This part joins a milling spindle to an ER32 collet, and 5,000 are needed a year. From the MT2 gauge line (17.780 mm diameter, taper 0.04995 per mm), the tail lies 64 mm behind and any shoulder at least 5 mm ahead; an M10 × 1.5 drawbar enters the tail by up to 25 mm and pulls 5 kN. The collet's cone, 8° a side, is 32 mm across at the front face, which may lie up to 60 mm ahead of the line; it reaches 27.3 mm behind that face, closes 3.6 mm further, and must run within 0.01 mm of the taper, while an M40 × 1.5 nut covers up to 15.9 mm of the front end and a 34 mm open spanner with 14 mm thick jaws resists 136 Nm of tightening, 25 kN of collet thrust and, in use, 500 N sideways 12.7 mm ahead of the front face.

Taper and socket must share an axis, so I make one piece, turned from bar. 20MnCr5, case-hardened, gives both cones a hard skin over a tough core; they are ground afterwards, the socket last, held by the taper.

The front face is at 54 mm. The socket is 35 mm deep and ends in a 23.5 mm clearance bore, which leaves 4.1 mm behind the closed collet. The nose has 16 mm of full thread for the nut's 15.9 mm.

The flats are 33.8 mm across and 15 mm long. They start at the shoulder, almost wholly behind the socket, so its wall stays even and spreads evenly.

A 17 mm neck lets the wheel run off the taper. With its 8.5 mm bore it sees 500 × 64.3 / 452 = 71 MPa under the side load. The M10 thread runs from 4 to 28 mm deep, behind a 60° seat for the lathe centre. The 13.5 mm tip keeps bruises off the taper.

The model, in CadQuery:

```python
"""Body."""

from math import radians, tan
import cadquery as cq

MORSE_D, MORSE_TAPER = 17.78, 0.04995
TAIL_Z, SHOULDER_Z = -64, 5
TIP_D, TIP_LENGTH, TIP_RADIUS, TIP_RAMP = 13.5, 5.5, 0.8, 0.8
NECK_D, NECK_LENGTH, NECK_RADIUS, NECK_RAMP = 17, 3, 1, 0.4
CENTRE_D, CENTRE_ANGLE = 11.5, 60
ENTRY_D, ENTRY_DEPTH = 10.5, 4  # leads the drawbar in, depth
DRAWBAR_D, DRAWBAR_PITCH, DRAWBAR_DEPTH = 10, 1.5, 28  # M10, its core drilled right through
BARREL_D, BARREL_CHAMFER = 40, 0.5
FLATS_ACROSS, FLAT_LENGTH = 33.8, 15  # for a 34 mm open spanner
NOSE_Z, THREAD_LENGTH = 54, 16  # at full depth, then it runs out in the barrel
THREAD_D = 40
THREAD_CHAMFER = 1
BAND_WIDTH, BAND_DEPTH = 1.5, 0.2
SOCKET_D, SOCKET_ANGLE, SOCKET_CHAMFER = 32, 8, 0.3
CLEARANCE_D, SOCKET_DEPTH, FLOOR_RADIUS = 23.5, 35, 1  # room behind the closed collet
SOCKET_SLOPE = tan(radians(SOCKET_ANGLE))
TIP_Z, NECK_Z = TAIL_Z + TIP_LENGTH, SHOULDER_Z - NECK_LENGTH
CORE_D = DRAWBAR_D - DRAWBAR_PITCH
FLAT_Z, FLAT_DEPTH = SHOULDER_Z + FLAT_LENGTH, (BARREL_D - FLATS_ACROSS) / 2
THREAD_Z, BAND_D = NOSE_Z - THREAD_LENGTH, THREAD_D - 2 * BAND_DEPTH
BAND_Z = THREAD_Z + BAND_WIDTH
CONE_DEPTH = (SOCKET_D - CLEARANCE_D) / 2 / SOCKET_SLOPE


def morse_r(z):
    """The shank, at z ahead of the gauge line."""
    return (MORSE_D + MORSE_TAPER * z) / 2


def cone_r(z):
    """Socket and collet, at z ahead of the socket's mouth."""
    return SOCKET_D / 2 + SOCKET_SLOPE * z


# tip, MT2 taper, neck and barrel
body = (
    cq.Workplane("XZ")
    .moveTo(0, TAIL_Z)
    .lineTo(TIP_D / 2 - TIP_RADIUS, TAIL_Z)
    .tangentArcPoint((TIP_RADIUS, TIP_RADIUS))
    .lineTo(TIP_D / 2, TIP_Z - TIP_RAMP)
    .lineTo(morse_r(TIP_Z), TIP_Z)
    .lineTo(morse_r(NECK_Z), NECK_Z)
    .lineTo(NECK_D / 2, NECK_Z + NECK_RAMP)
    .lineTo(NECK_D / 2, SHOULDER_Z - NECK_RADIUS)
    .tangentArcPoint((NECK_RADIUS, NECK_RADIUS))
    .lineTo(BARREL_D / 2 - BARREL_CHAMFER, SHOULDER_Z)
    .lineTo(BARREL_D / 2, SHOULDER_Z + BARREL_CHAMFER)
    .lineTo(BARREL_D / 2, NOSE_Z - THREAD_CHAMFER)
    .lineTo(BARREL_D / 2 - THREAD_CHAMFER, NOSE_Z)
    .lineTo(0, NOSE_Z)
    .close()
    .revolve(360, (0, 0, 0), (0, 1, 0))
)

# band between barrel and crests
band = (
    cq.Workplane("XZ")
    .polyline([(BARREL_D / 2, THREAD_Z), (THREAD_D / 2, BAND_Z), (BAND_D / 2, BAND_Z - BAND_DEPTH),
               (BAND_D / 2, THREAD_Z + BAND_DEPTH)])
    .close()
    .revolve(360, (0, 0, 0), (0, 1, 0))
)

# ER32 socket
socket = (
    cq.Workplane("XZ", origin=(0, 0, NOSE_Z))
    .lineTo(0, -SOCKET_DEPTH)
    .lineTo(CLEARANCE_D / 2 - FLOOR_RADIUS, -SOCKET_DEPTH)
    .tangentArcPoint((FLOOR_RADIUS, FLOOR_RADIUS))
    .lineTo(CLEARANCE_D / 2, -CONE_DEPTH)
    .lineTo(cone_r(-SOCKET_CHAMFER), -SOCKET_CHAMFER)
    .lineTo(cone_r(-SOCKET_CHAMFER) + SOCKET_CHAMFER, 0)
    .close()
    .revolve(360, (0, 0, 0), (0, 1, 0))
)
body = body.cut(band).cut(socket)

# centre seat and M10 drawbar hole
body = (
    body.faces("<Z").workplane()
    .cskHole(ENTRY_D, CENTRE_D, CENTRE_ANGLE, ENTRY_DEPTH)
    .faces("<Z").workplane()
    .cboreHole(CORE_D, DRAWBAR_D, DRAWBAR_DEPTH)
)

# spanner flats, each ending in a 45 degree ramp
flat = (
    cq.Workplane("XZ")
    .polyline([(FLATS_ACROSS / 2, SHOULDER_Z), (BARREL_D / 2, SHOULDER_Z), (BARREL_D / 2, FLAT_Z + FLAT_DEPTH),
               (FLATS_ACROSS / 2, FLAT_Z)])
    .close()
    .extrude(BARREL_D / 2, both=True)
)
body = body.cut(flat).cut(flat.mirror("YZ"))

result = body
```
